Before a notcher's die holder is clamped, two screws push it along the bed to set the gap to the tool. Each screw needs a fixed thread, which this part provides. In mm: x from the bed's end face toward the holder, y from the machine's centre plane, z from the bed's top.
- The bed's end face is 40 high (z -40 to 0) and spans y 86 to 150.
- The M16 x 60 setting screw runs along x at y 112, z 23, and meets the holder's end at x 34.
- A frame plate stands beside the bed, with its outer face at y 85.
- The screw is tightened with up to 50 N m, which gives about 15.6 kN of thrust.
- Scale and dust; set with a spanner now and then.
- Two per machine, 600 a year.

A short piece of 50 x 20 flat bar in S235, sawn 72 mm long, stands upright against the bed's end and is welded there. It overlaps the bed by 30 mm and stops 10 mm above the bed's lower edge, which leaves a step for the weld.

The screw's thrust bends it where it leaves the bed: 15.6 kN x 23 mm = 359 N m. On 50 x 20² / 6 = 3,333 mm³ that gives 108 N/mm², under half of the yield stress.

The 20 mm thickness also gives the M16 thread ten turns. Above the hole 11 mm of metal remain.

The 50 mm width, centred on the screw, runs from y 87 to 137. It stays 2 mm clear of the frame plate and within the bed's end face.

The part in CadQuery (millimetres):

```python
"""Stop lug.

x = 0 is the bed's end face. y and z start at the screw's axis, which lies
112 from the machine's centre plane and 23 above the bed's top.
The two constants are heights above the floor: the bed's faces and the screw.
"""

import cadquery as cq

NOTCH_BED_Z = (675, 715)
STOP_SCREW_Z = 738

bottom = NOTCH_BED_Z[0] + 10 - STOP_SCREW_Z

lug = (
    cq.Workplane("YZ")
    .moveTo(-25, bottom)
    .rect(50, 19 - bottom, centered=False)
    .moveTo(0, 0)
    .circle(16 / 2)
    .extrude(-20)
)

result = lug
```
